A touchscreen on a swivel arm stands on the thin top plate of a cabinet. Each touch would flex the plate, so it needs stiffening from below.

Datum: the plate's underside, midway between two posts; y runs from post to post.
- Plate: 6 mm thick, with countersunk M5 holes at y = ±90 and clearance holes for M6 at y = −32 and −12, all on one line.
- The screen arm's foot stands on top, with two M6 threads 14 mm deep over those holes.
- Post faces at y = ±120.
- To one side of the line a door passes at 18 mm; to the other a cable grommet starts at 16 mm.
- Load: 50 N of push at the screen's upper edge, 425 mm above the plate.
- It is put in from inside the cabinet, under the fitted plate. 100 a year.

Sawn flat bar of 6061-T6, 30 x 40 mm, needs only sawing to length and four holes. It stands on edge: 30 × 40³ / 12 = 160,000 mm⁴, where an equal width of the 6 mm plate has 540. The 30 mm width fits between door and grommet.

It is 239 mm long, so it goes in between the posts with 0.5 mm at each end. Two M5 threads, 12 mm deep, take the countersunk screws from above and hold it to the plate.

The screen's two M6 screws come from below, through the beam's full height and the plate, into the foot. M6 x 55 leaves 55 − 46 = 9 mm in the thread. Foot, plate and beam are thus clamped as one. The push makes 50 × 0.425 = 21 N m, about 3 MPa at the screw holes.

CAD program (CadQuery, mm):

```python
"""Screen beam."""

import cadquery as cq

CABINET_POST, CABINET_POSTS, BEAM = 20, [(-280, -130), (-280, 130), (165, 0)], (30, 40)
SCREEN_BASE = (-280, -22)
PITCH = {2.5: 0.45, 3: 0.5, 4: 0.7, 5: 0.8, 6: 1, 8: 1.25, 10: 1.5}
TAP_DRILL = {2.5: 2.05, 3: 2.5, 4: 3.3, 5: 4.2, 6: 5, 8: 6.8, 10: 8.5}
CLEAR = {2.5: 2.9, 3: 3.4, 4: 4.5, 5: 5.5, 6: 6.6, 8: 9, 10: 11}


def tapped(at, m, thread):
    d, depth = TAP_DRILL[m], round(thread + 2 * PITCH[m], 1)
    points = [(0, 0), (m / 2, 0), (m / 2, -thread), (d / 2, -thread), (d / 2, -depth), (0, -depth - 0.3 * d)]
    return cq.Workplane("XY").polyline(points).close().revolve(360, (0, 0, 0), (0, 1, 0)).translate(at)


def clear(at, m, wall):
    """A screw's clearance hole."""
    return cq.Workplane("XZ", origin=at).circle(CLEAR[m] / 2).extrude(wall + 1)


BEAM_X, BEAM_LEN = CABINET_POSTS[0][0], 2 * CABINET_POSTS[1][1] - CABINET_POST - 1
BEAM_SCREWS, SCREEN_SCREWS = [(BEAM_X, y) for y in (-90, 90)], [(SCREEN_BASE[0], SCREEN_BASE[1] + y) for y in (-10, 10)]


def beam_holes():
    """The beam lies along its z, and its y is up. The origin is the middle of its end at the brief's y = 119.5:
    z runs against that y, and the plate's underside is at the program's y = 20."""
    return [
        *[tapped((0, BEAM[1] / 2, BEAM_LEN / 2 - y), 5, 12) for _, y in BEAM_SCREWS],
        *[clear((0, BEAM[1] / 2, BEAM_LEN / 2 - y), 6, BEAM[1]) for _, y in SCREEN_SCREWS],
    ]


result = cq.Workplane("XY").box(*BEAM, BEAM_LEN, centered=(True, True, False))
for hole in beam_holes():
    result = result.cut(hole)
```
